Two guide rods of a small linear axis are held at each end by one block. The same block serves both ends: 300 a year.

Datum: the top face of the mounting plate, midway between the rods. x runs along the rods, y across, z up, in mm.

- Rods: 10 h6, at y ±35, z 20. They must not turn or slide.
- Plate: 2.5 thick, with 4.5 holes at y ±40, reached from below.
- A home switch with an M5 x 0.5 body, 30 long, looks along x at y -24, z 9. Only one end uses it.
- The carriage hangs to one side, so one rod is pressed down with 55 N and the other pulled up with 35 N.
- At the end of travel the carriage pushes with up to 47 N along x, at rod height.
- Indoor use, some acid vapour.

Both rod bores and the foot must agree, so they are cut in one aluminium block, milled and anodised. The block is 98 mm long, 32 high and 12 thick.

The thickness answers the end stop. A push of 47 N at 20 mm height tips the block about its foot's edge, 6 mm from the screws: 47 x 20 / 6 = 157 N, shared by two M4 screws. The uneven rod loads add only about 26 N to one of them.

The M4 threads enter from below at y ±40, 8.5 mm deep, and stay clear of the rod bores. The bores go right through, with a lead-in at each mouth so the rods start easily. A set screw hole from the top reaches each bore and locks its rod.

The threaded hole for the switch is in every block. One drawing then serves both ends, and the spare hole does no harm.

The part in CadQuery (millimetres):

```python
"""X end block."""

import cadquery as cq

PITCH = {2: 0.4, 2.5: 0.45, 3: 0.5, 4: 0.7, 5: 0.8, 6: 1}
SENSOR_D = 5
FRAME_TOP = 235
X_ROD_D = 10
X_ROD_Y = (375, 445)
X_ROD_Z = 255
X_BLOCK_T = 12
X_MID_Y = sum(X_ROD_Y) / 2
X_SENSOR = (-24, 9)  # in an end block, from its middle and its foot
EDGE = 0.4


def both(size, middle=0):
    return (middle - size, middle + size)


X_BLOCK_TAPS = [(0, y) for y in both(40)]
X_BLOCK_SETS = [(0, y) for y in both(X_ROD_Y[1] - X_MID_Y)]


def tapped(face, places, d, depth):
    """A blind thread with its tap drill three pitches deeper."""
    return (
        face.pushPoints(places)
        .hole(d, depth)
        .pushPoints(places)
        .hole(d - PITCH[d], depth + 3 * PITCH[d])
    )


rod_z = X_ROD_Z - FRAME_TOP
end = (
    cq.Workplane("XY")
    .box(X_BLOCK_T, 98, rod_z + 12, centered=(True, True, False))
    .edges("|X")
    .fillet(3)
)

# A reamed or bored fit with a lead-in at each mouth.
end = (
    end.faces(">X")
    .workplane(origin=(0, 0, 0))
    .pushPoints([(y, rod_z) for y in both(X_ROD_Y[1] - X_MID_Y)])
    .hole(X_ROD_D)
    .edges("%CIRCLE")
    .edges(cq.selectors.RadiusNthSelector(-1))
    .chamfer(EDGE)
)

end = end.faces(">X").workplane(origin=(0, 0, 0)).pushPoints([X_SENSOR]).hole(SENSOR_D)
end = end.faces(">Z").workplane(origin=(0, 0, 0)).pushPoints(X_BLOCK_SETS).hole(4, 12)
end = tapped(end.faces("<Z").workplane(origin=(0, 0, 0)), X_BLOCK_TAPS, 4, 8.5)

result = end
```
